- Purpose: with a second peg elsewhere on the ring, it centres a motor's circuit board on the stator and sets its angle, so that the position sensors match the teeth.
- Datum: motor axis, x outward through the peg, z = 0 on the board's underside.
- Board: 1.2 mm thick, outer radius 32.5 mm, with a 2.0 mm drilled hole at x = 28.8 that may come out large.
- Below it, two plastic flanges stand 10° to either side. Each is 6 mm wide and 0.8 mm thick at its root, with its inner face 31.73 mm from the axis there, and its top at z = 0. The root is 4.6 mm down, and a draft of 0.5° brings each face in by 0.04 mm at the top.
- Coils reach up to z = -1.2.
- Epoxy is later drawn in under the board by vacuum and must not come up through the hole. Class F heat.
- 12,000 a year.

The peg has to find the stator below and grip the board above, so it is a flat foot with a round shank.

The foot is 1 mm thick, which leaves 0.2 mm over the coils. Its tongue, 5.1 mm at the narrowest, fills the space between the two flanges but for the 0.03 to 0.04 mm a side that their draft leaves, and sets the angle. Shoulders on a bar 7 mm wide bear on the flanges' inner faces and stop the board from moving outward there. A 0.3 mm chamfer underneath leads it in.

The shank is 2.02 mm in a 2.0 mm hole, so it shuts a hole of that size against resin. The foot also covers the hole from below, by 0.3 mm at its narrowest. Three crush ribs out to 2.2 mm grip if the hole is drilled large, and they taper over their last 0.3 mm. A rounded head stands 0.4 mm above the board.

PPS with 40% glass, injection moulded, takes the heat and keeps its size.

The model, in FreeCAD:

```python
"""Board peg. Pressed into the board from below; z = 0 is the board's underside."""

import FreeCAD as App
import Part
from FreeCAD import Vector

TEETH = 18
TOOTH_PITCH = 360 / TEETH
YOKE_X = 32
LINER, LINER_PLAY = 0.25, 0.02      # film between the coils and the stator's steel, and its adhesive; the flanges' inner faces are flush with it
COIL_OUT = YOKE_X - LINER_PLAY - LINER
WALL = 0.8
FLANGE_W = 6
BOARD_T = 1.2
JOINT_R = 28.8
PILOT_D = 2.02
PILOT_DOME = 0.4
CRUSH_RIBS, CRUSH_D, CRUSH_W = 3, 2.2, 0.4  # the shank shuts the hole against the resin; its ribs grip in a hole drilled large
FOOT_T, FOOT_LEAD = 1, 0.3          # a peg's foot keys between the outer flanges of two insulators
FOOT_IN, FOOT_BAR, FOOT_OUT, FOOT_STEM, FOOT_W = 27.4, 30.4, 32.5, 2.6, 7
UP = Vector(0, 0, 1)


def peg_foot():
    """A T: its tongue goes between two outer flanges, and its shoulders bear on their inner faces."""
    tongue, bar = [
        Part.makeBox(FOOT_OUT - start, width, FOOT_T, Vector(start, -width / 2, -FOOT_T))
        for start, width in ((FOOT_IN, FOOT_STEM), (FOOT_BAR, FOOT_W))
    ]
    foot = tongue.fuse(bar)
    flange = Part.makeBox(2 * WALL, FLANGE_W, FOOT_T, Vector(COIL_OUT, -FLANGE_W / 2, -FOOT_T))
    for side in (1, -1):
        foot = foot.cut(flange.rotated(Vector(0, 0, 0), UP, -side * TOOTH_PITCH / 2))
    return foot.removeSplitter()


foot = peg_foot()
foot = foot.makeChamfer(FOOT_LEAD, [e for e in foot.Edges if e.CenterOfMass.z < -FOOT_T + 0.01])

joint = Vector(JOINT_R, 0, 0)
pilot_top = BOARD_T + PILOT_DOME
pilot = Part.makeCylinder(PILOT_D / 2, pilot_top, joint)
pilot = pilot.makeFillet(PILOT_DOME, [e for e in pilot.Edges if e.CenterOfMass.z > pilot_top - 0.01])

# drawn on the -x side of the shank, so that the rib's seam is buried in it
rib_x = JOINT_R - (CRUSH_D - CRUSH_W) / 2
rib = Part.makeCylinder(CRUSH_W / 2, BOARD_T - FOOT_LEAD, Vector(rib_x, 0, 0))
rib = rib.fuse(Part.makeCone(CRUSH_W / 2, 0, FOOT_LEAD, Vector(rib_x, 0, BOARD_T - FOOT_LEAD)))
ribs = [rib.rotated(joint, UP, 180 + i * 360 / CRUSH_RIBS) for i in range(CRUSH_RIBS)]

peg = foot.fuse(pilot).multiFuse(ribs).removeSplitter()

result = peg
Part.show(result)
```
